Users lift the dust bin out of a floor robot with one hand, so the bin's lid needs something to hold that folds away flat. Measure from the middle of the hinge axis, which lies 3.5 mm below the lid's top.

- The lid has two upright bearing walls, each 3 mm thick and centred 55.25 mm to either side. Their slots are 3.7 mm wide and open upward; a panel fixed over them later closes them. The legs pass through the panel's opening with 0.4 mm of room on either side.
- Folded, it must lie below the lid's top, within 66 mm of the axis, in a space 7.4 mm deep.
- Raised, it turns 96 degrees. Four fingers must fit through.
- Beside the folded grip the panel has a finger scoop, 48 mm wide, on the side toward the axis. A fingertip must be able to get under the grip from there.
- Load: 30 N straight up, even if pulled at one point.
- Indoor use, with dusty hands. 100,000 a year.

Two bearings and a four-finger grip lead to a U. Its legs stand 100 mm apart between centres, which leaves 93.5 mm for the hand, and it reaches 57 mm from the axis. The section is 6.5 mm wide and only 4.4 mm thick, so it lies 1.3 mm below the lid's top when folded.

The worst case is 30 N in the middle of the grip, with the bearings 110.5 mm apart: 30 x 110.5 / 4 = 829 N mm. There the underside is bevelled for the fingertip, 3 mm wide and 2 mm deep over a length of 30 mm, which leaves about 22 mm³ of section modulus. That gives 38 MPa, just under the 40 MPa or so at which ABS yields, so it needs a test. A real hand spreads the load, which lowers the stress.

Pegs of 3.4 mm turn in the slots with 0.15 mm of play all round. They are one piece with the legs, so there are no pins to lose. The legs' ends are rounded about the axis to let them turn. Under 30 N in its middle the grip bows, and would draw the legs' ends inward by about 6 mm each. The pegs reach only 3.5 mm past the walls' inner faces, so they rely on the edge of the panel's opening, which stops the legs after 0.4 mm.

The mould parts through the pegs' middle and needs no slides. Apart from the bevel's, the long edges are rounded by 1 mm.

The model, in FreeCAD:

```python
"""Handle. Lying folded, its pegs on the y axis."""

import math

import FreeCAD as App
import Part
from FreeCAD import Vector

SIDES = (1, -1)
HANDLE_SPAN = 100
HANDLE_REACH = 57
HANDLE_W = 6.5
HANDLE_T = 4.4
HANDLE_CORNER = 12
HANDLE_PEG = 3.4
SADDLE_Y = HANDLE_SPAN / 2 + HANDLE_W / 2 + 2
NAIL_ROOM = 3
NAIL_L = 30


def handle_plan(start=0, z=0):
    """The handle's U as it lies folded, its legs beginning at x = start."""
    outer = HANDLE_SPAN / 2 + HANDLE_W / 2
    inner = HANDLE_SPAN / 2 - HANDLE_W / 2
    # the inner and outer corners share their centres
    cx = HANDLE_REACH - HANDLE_CORNER
    cy = outer - HANDLE_CORNER

    def line(x0, y0, x1, y1):
        return Part.LineSegment(Vector(x0, y0, z), Vector(x1, y1, z)).toShape()

    def corner(r, side):
        d = r * math.sqrt(0.5)
        return Part.Arc(
            Vector(cx, side * (cy + r), z),
            Vector(cx + d, side * (cy + d), z),
            Vector(cx + r, side * cy, z),
        ).toShape()

    edges = [
        line(start, -outer, cx, -outer),
        corner(HANDLE_CORNER, -1),
        line(HANDLE_REACH, -cy, HANDLE_REACH, cy),
        corner(HANDLE_CORNER, 1),
        line(cx, outer, start, outer),
        line(start, outer, start, inner),
        line(start, inner, cx, inner),
        corner(HANDLE_CORNER - HANDLE_W, 1),
        line(HANDLE_REACH - HANDLE_W, cy, HANDLE_REACH - HANDLE_W, -cy),
        corner(HANDLE_CORNER - HANDLE_W, -1),
        line(cx, -inner, start, -inner),
        line(start, -inner, start, -outer),
    ]
    return Part.Face(Part.Wire(edges))


def rod(d, start, end):
    way = Vector(*end) - Vector(*start)
    return Part.makeCylinder(d / 2, way.Length, Vector(*start), way)


handle = handle_plan(-HANDLE_T / 2, -HANDLE_T / 2).extrude(Vector(0, 0, HANDLE_T))
handle = handle.makeFillet(1, [e for e in handle.Edges if e.BoundBox.ZLength < 0.01 and e.CenterOfMass.x > 0])

# round ends
ends = Part.makeBox(HANDLE_T, 2 * HANDLE_SPAN, HANDLE_T, Vector(-HANDLE_T, -HANDLE_SPAN, -HANDLE_T / 2))
ends = ends.cut(rod(HANDLE_T - 0.1, (0, -HANDLE_SPAN, 0), (0, HANDLE_SPAN, 0)))
handle = handle.cut(ends)

inner = HANDLE_REACH - HANDLE_W
nail = Part.Face(Part.makePolygon([
    Vector(inner, -NAIL_L / 2, -0.2),
    Vector(inner, -NAIL_L / 2, -HANDLE_T / 2),
    Vector(inner + NAIL_ROOM, -NAIL_L / 2, -HANDLE_T / 2),
    Vector(inner, -NAIL_L / 2, -0.2),
]))
handle = handle.cut(nail.extrude(Vector(0, NAIL_L, 0)))

for s in SIDES:
    handle = handle.fuse(rod(HANDLE_PEG, (0, s * HANDLE_SPAN / 2, 0), (0, s * (SADDLE_Y + 2), 0)))

result = handle.removeSplitter()
Part.show(result)
```
